Please design the cover for a tap-off outlet that has no box on it. It keeps dust and splashed water out, IP54, on the upper and the lower face of the trunking. A fitter on a ladder must be able to pull it off by hand and press it back later.

Take the top of the outlet's collar as zero. The collar is 128.6 x 61 mm outside and stands 2.5 mm above the sheet round it, but only 0.2 mm above a rib at the middle of each long side. Inside is a well of 122.6 x 55 mm with nearly square corners, 4.3 mm deep down to a plate with the port slots. That plate and a shutter keep fingers off live parts, so the cover needn't.

The run has to pass through narrow wall openings, so stay within 3 mm above the collar. The housing warms by about 20 K over air at 35 °C. Seven outlets per length are delivered closed: 70,000 a year.

This is a stopper that must seal, hold upside down and come out without a tool. A soft part does all of it by its own squeeze, so it is moulded in TPE, in a grade that bonds to the stiff plate under its top, with no separate gasket or clip.

A skirt 3.8 mm deep enters the well and stops 0.5 mm above the port plate. It is 0.1 mm a side smaller than the well. A bead halfway down stands out 0.55 mm, which makes it 0.45 mm a side larger than the well, and a line of pressure all round is meant both to seal and to grip. The skirt's wall is 1.5 mm and stands at least 1.2 mm clear of the plate, so the bead can give way as the cap is pressed in.

The top is 1.2 mm thick and rests on the collar. It overhangs the collar by 1.2 mm all round, with 2.5 mm of room below except at the ribs, so a fingernail gets under the edge to peel it off.

A soft top alone can't take the squeeze. On a skirt 0.18 mm a side larger than the well, it is shortened by 0.36 mm across its 55 mm, and a sheet this thin bows instead of pressing back: by 2/π x √(55 x 0.36) = 2.8 mm, to 4 mm above the collar where 3 mm is allowed, with hardly any pressure left on the bead along the long sides. So a stiff plate of 117 x 49 x 1.5 mm in PBT-GF30 is moulded in under the top, and the skirt is clear of the well, so that only the bead is squeezed. The bead swings the skirt inward about the 1.4 mm of soft top beside the plate. With a TPE of 5 MPa, that strip presses back with 5 x 1.2³/12 x 0.45/(1.4 x 2.5²) = 0.04 N per mm of bead, or 13 N all round, against a cap that weighs 0.25 N. The plate, at 5000 MPa when warm, bows only at π² x 5000 x 1.5³/(12 x 49²) = 5.8 N per mm, so the top stays flat, 1.2 mm above the collar. The edge stays soft to peel.

The part in build123d (millimetres):

```python
"""Outlet cap. z = 0 is the middle of the busbars; the collar's top, the brief's zero, is at z = 28.5."""

from build123d import *

DRAFT = 0.6
BAR_H = 30
SLOT_PLAY = 0.2
WELL = (122.6, 55)
OUTLET_T = 2
OUTLET_R = 0.5
COLLAR_T, COLLAR_TOP = 3, 28.5  # the seat of the cap or of the box's gasket
COLLAR = (WELL[0] + 2 * COLLAR_T, WELL[1] + 2 * COLLAR_T)
OUTLET_Z = BAR_H / 2 + SLOT_PLAY
TRACK_Z, TRACK_H = OUTLET_Z + OUTLET_T, 5
LEDGE_Z = TRACK_Z + TRACK_H
CAP_T, CAP_LAP, CAP_WALL, CAP_PLAY, CAP_BEAD = 1.2, 1.2, 1.5, 0.03, (0.53, 1)  # the well's draft brings the play to 0.1 a side
CAP_PLATE = (117, 49, 1.5)  # PBT-GF30


def flat(z, up=1):
    return Plane(origin=(0, 0, z), x_dir=(1, 0, 0), z_dir=(0, 0, up))


def grown(size, by):
    return (size[0] + 2 * by, size[1] + 2 * by)


def prisms(size, places, z0, z1, draft=0, r=0, mode=Mode.ADD):
    """A boss or pocket at each place, round or rectangular, that narrows from z0 to z1."""
    up = 1 if z1 > z0 else -1
    with BuildSketch(flat(z0, up)) as plan:
        with Locations(*[(x, up * y) for x, y in places]):
            if not isinstance(size, tuple):
                Circle(size / 2)
            elif r:
                RectangleRounded(*size, r)
            else:
                Rectangle(*size)
    extrude(plan.sketch, abs(z1 - z0), taper=draft, mode=mode)


MIDDLE = [(0, 0)]

tip = LEDGE_Z + OUTLET_T + OUTLET_R
bead, crest = (tip + COLLAR_TOP) / 2, CAP_BEAD[0] - CAP_PLAY
with BuildPart() as cap:
    prisms(grown(WELL, -CAP_PLAY), MIDDLE, COLLAR_TOP, tip, DRAFT, OUTLET_R - CAP_PLAY)
    # A bead all round grips and seals in the well.
    for s in (-1, 1):
        prisms(grown(WELL, crest), MIDDLE, bead, bead + s * CAP_BEAD[1], 30, OUTLET_R + crest)
    prisms(grown(WELL, -CAP_PLAY - CAP_WALL), MIDDLE, tip, COLLAR_TOP, DRAFT, mode=Mode.SUBTRACT)
    prisms(grown(COLLAR, CAP_LAP), MIDDLE, COLLAR_TOP, COLLAR_TOP + CAP_T, r=2)
    # A stiff plate, moulded in, keeps the soft top flat. Drawn in one with it
    prisms(CAP_PLATE[:2], MIDDLE, COLLAR_TOP, COLLAR_TOP - CAP_PLATE[2], DRAFT, 1)

result = cap.part
```
